In each pole of a three-pole breaker, a rotor turns 37°: it carries a live contact arm through 30° until the contacts meet, then turns 7° more as wipe. It is coupled to the next pole by steel pins that must stay insulated from the arm. Taking the axis as datum, with the arm along x, the arm is 3.42 mm thick and 10 mm deep, pivots on a 3 mm cross pin of insulating glass-fibre rod, rests with its underside at z = -5 on the left (point-symmetric on the right) and can be thrown back 27°; 4.6 mm springs press it at (-6, 2.2) and (6, -2.2) and need seats at z = ±10. The 3 mm coupling pins reach from both sides to 5 mm from mid-width, at 9.6 mm radius and 16° clockwise from the x axis; the casing offers a 27 x 17.2 mm chamber, 7.2 mm bearings and 6.8 mm curved slots out to 11 mm from mid-width, for 300,000 rotors a year.

Insulation decides the material: BMC, compression moulded, lets the rotor itself separate the arm from the coupling pins. The body is 26.2 mm across and 16.6 mm wide, which leaves 0.4 mm round it and 0.3 mm at each side.

Journals of 7 mm and crank bosses of 6.2 mm run out to 11 mm each side. The bosses' 3.1 mm holes are blind and stop about 4.2 mm from mid-width, leaving at least 1.5 mm of BMC before the arm's space. They are drilled in a jig, because their angle sets how closely the three poles close together.

The arm's ways and the spring wells open toward the two opposite rims, so the mould halves form them along one direction. Each way ends in the arm's stop at 5 mm. Each well ends at 10 mm with a 1 mm pip that centres the spring. A 3.25 mm hole takes the cross pin.

The part in CadQuery (millimetres):

```python
"""Rotor."""

import math
import cadquery as cq

BOTH = (-1, 1)
DRAFT = 0.5
SLOPE = math.tan(math.radians(DRAFT))
SHELL_Y = 11
ROTOR_D = 26.2
ROTOR_Y = 8.3
JOURNAL_D = 7
BOSS_D = 6.2
CRANK = 9.6
CRANK_ON = 9
DRIVE_D = 3
DRIVE_DEPTH = 7
DRILL_POINT = 0.9  # counts in the depth of the drive holes, whose floors insulate the phases from each other
WIPE = 7  # degrees; the play of the pivots takes up about 3 of the wipe
ARM_Z = 5
SPRING_X, SPRING_Z, WELL_X = 6, 10, 8.5
PLAY = 0.1

CRANK_ANGLE = math.radians(CRANK_ON + WIPE)
CRANKS = [(s * CRANK * math.cos(CRANK_ANGLE), -s * CRANK * math.sin(CRANK_ANGLE)) for s in BOTH]


def pocket(s, x0, x1, width, z):
    """A drafted pocket from outside the rim to s * z; it narrows on the way."""
    rim = ROTOR_D / 2 + 1
    return (
        cq.Workplane("XY", origin=((x0 + x1) / 2, 0, s * rim))
        .rect(abs(x1 - x0), width)
        .extrude(s * (z - rim), taper=DRAFT)
    )


def rotor_window(s):
    """What one mould half forms: a spring's well down to its seat and pip, and the arm's way down to its stop."""
    rim = ROTOR_D / 2 + 1
    grow = rim * SLOPE + 0.01
    pip = (
        cq.Workplane("XZ", origin=(s * SPRING_X, 0, -s * SPRING_Z))
        .polyline([(0, 0), (2.9 / 2, 0), (2.9 / 2 - math.tan(math.radians(25)), s), (0, s)])
        .close()
        .revolve(360, (0, 0), (0, 1))
    )
    well = pocket(s, -s * grow, s * (WELL_X + grow), 5.4, -SPRING_Z).cut(pip)
    ways = [pocket(s, s * (grow - WELL_X), -s * rim, width, z) for width, z in ((5.2, 1), (4.2, -ARM_Z))]
    return [well, *ways]


def drive_hole(s, x, z, bore=DRIVE_D + PLAY):
    """A blind hole for a drive pin, which is drilled to size in a jig."""
    shoulder = DRIVE_DEPTH - DRILL_POINT
    floor = DRIVE_DEPTH - 0.15
    tip = bore / 2 - (floor - shoulder) * math.tan(math.radians(59))
    return (
        cq.Workplane("XY", origin=(x, s * SHELL_Y, z))
        .polyline([(0, 0), (bore / 2, 0), (bore / 2, -s * shoulder), (tip, -s * floor), (0, -s * floor)])
        .close()
        .revolve(360, (0, 0), (0, 1))
    )


rotor = (
    cq.Workplane("XZ")
    .circle(ROTOR_D / 2)
    .extrude(ROTOR_Y, both=True)
    .union(cq.Workplane("XZ").circle(JOURNAL_D / 2).extrude(SHELL_Y, both=True))
    .union(cq.Workplane("XZ").pushPoints(CRANKS).circle(BOSS_D / 2).extrude(SHELL_Y, both=True))
)

for s in BOTH:
    for tool in rotor_window(s):
        rotor = rotor.cut(tool)
    for x, z in CRANKS:
        rotor = rotor.cut(drive_hole(s, x, z))

# the hole for the arm pin
rotor = rotor.cut(cq.Workplane("XZ").circle((DRIVE_D + 0.25) / 2).extrude(SHELL_Y, both=True))

result = rotor
```
